Please design the motor arm of a 225 mm racing quadcopter. Each aircraft has four, two of them mirror images of the others, so 12,000 a year.

Measure x along the arm from the frame's centre.
- The root is clamped between two flat plates by M3 screws at (8.75, 0.1), (21.4, -2.8) and (30.0, 0.3).
- Neighbouring arms begin at two lines through the centre, at +37.5° and -52.5° to the arm. Don't cross them.
- The motor's axis is at x 112.5. Its base is 28 mm across, with M3 screws on a 16 or a 19 mm circle, at 45° to the arm. A shaft clip up to 7 mm across projects below it.

The motor pulls 11 N square to the arm. Crashes land on the tip, which should touch before the motor does. Motor leads lie along the arm, so it must not conduct. Limit: 15 g.

Thrust bends the arm most at the outer clamp screw: 11 x 82.5 = 908 N·mm. There it is 18.4 mm wide less a 3.2 mm hole, so 4 mm of thickness gives 22 MPa. At 3 mm it would bend about 6 mm instead of 2.5, and at 5 mm it would pass 15 g.

Phenolic laminate insulates and gives about 12 g. Its weakness is the crash: roughly 60 N on the tip breaks it, to be tested.

The arm is drilled and routed. One outline serves both hands, because a flat part can be turned over; its clamp holes therefore have a lead-in on both faces. The root ends in a square point, 0.1 mm short of each neighbour's line.

The flanks narrow to 15.8 mm and widen to a 24.2 mm pad. Four radial slots take either screw circle, and an 8 mm hole clears the shaft clip. The rounded tip reaches 22 mm past the motor's axis, 8 mm beyond its rim.

The part in CadQuery (millimetres):

```python
"""Arm. One outline for all four; two are turned over, so the screw holes have a lead-in on both faces."""

import math
import cadquery as cq

WHEELBASE = 225
REACH = WHEELBASE / 2
ARM_ANGLE = 52.5  # from the body's axis: the motors stand 178.5 apart across and 137 along
ARM_T = 4
STACK = 30.5  # flight controller pattern, M3 on a 30.5 square
INNER_SCREW, STACK_SCREW, OUTER_SCREW = (5.25, 7), (STACK / 2, STACK / 2), (18, 24)
CLAMP = [INNER_SCREW, STACK_SCREW, OUTER_SCREW]  # the three screws of one arm
M3_CLEAR = 3.2
LEAD_IN = 0.3  # chamfer where a screw enters a plate
ROOT_W, WAIST_W, PAD_W = 20, 15.8, 24.2
ROOT_GAP, ROOT_R = 0.1, 1  # each root stops this short of the frame's two centre lines
WAIST_FROM, WAIST_TO, WAIST_R, FLARE_R = 64, 86.5, 300, 50
PAD_FROM_OUTER, PAD_FROM_INNER, PAD_TO, PAD_R = 105.5, 102.5, 121, 6
TIP_ANGLE, TIP_R = 29, 7.5
MOTOR_PATTERN = (16, 19)  # M3 screws of a 2204 to 2206 motor
SHAFT_HOLE_D, TIP_HOLE_OFFSET = 8, 11.7


def outline(corners):
    """A face through corners (x, y, radius), each rounded with its own radius."""
    points = [corner[:2] for corner in corners]
    sketch = cq.Sketch().polygon(points + points[:1])
    for x, y, radius in corners:
        sketch = sketch.reset().vertices(cq.selectors.NearestToPointSelector((x, y, 0))).fillet(radius)
    return sketch.reset()


def on_arm(x, y):
    """A point of the frame, as seen along the arm."""
    return (x * math.cos(angle) + y * math.sin(angle), y * math.cos(angle) - x * math.sin(angle))


angle = math.radians(ARM_ANGLE)
tip = PAD_TO + PAD_W / 2 / math.tan(math.radians(TIP_ANGLE))


def flank(side, pad_from):
    return [(WAIST_FROM, side * WAIST_W / 2, WAIST_R), (WAIST_TO, side * WAIST_W / 2, FLARE_R),
            (pad_from, side * PAD_W / 2, PAD_R), (PAD_TO, side * PAD_W / 2, PAD_R)]


root = [(*on_arm(ROOT_GAP, ROOT_W / 2 / math.cos(angle)), ROOT_R), (*on_arm(ROOT_GAP, ROOT_GAP), ROOT_R),
        (*on_arm(ROOT_W / 2 / math.sin(angle), ROOT_GAP), ROOT_R)]
blank = outline(root + flank(-1, PAD_FROM_INNER) + [(tip, 0, TIP_R)] + flank(1, PAD_FROM_OUTER)[::-1])
near, far = (size / 2 for size in MOTOR_PATTERN)

# clamp screws, with their lead-in
arm = (
    cq.Workplane("XY")
    .placeSketch(blank)
    .extrude(ARM_T)
    .faces(">Z")
    .workplane(origin=(0, 0, 0))
    .pushPoints([on_arm(x, y) for x, y in CLAMP])
    .hole(M3_CLEAR)
    .edges("%CIRCLE")
    .filter(lambda e: abs(e.radius() - M3_CLEAR / 2) < 1e-6)
    .chamfer(LEAD_IN)
)

# motor shaft, tip hole and motor screw slots
arm = (
    arm.faces(">Z")
    .workplane(origin=(REACH, 0, 0))
    .pushPoints([(0, 0), (TIP_HOLE_OFFSET, 0)])
    .hole(SHAFT_HOLE_D)
    .polarArray((near + far) / 2, 45, 360, 4)
    .slot2D(far - near + M3_CLEAR, M3_CLEAR)
    .cutBlind(-ARM_T)
)

result = arm
```
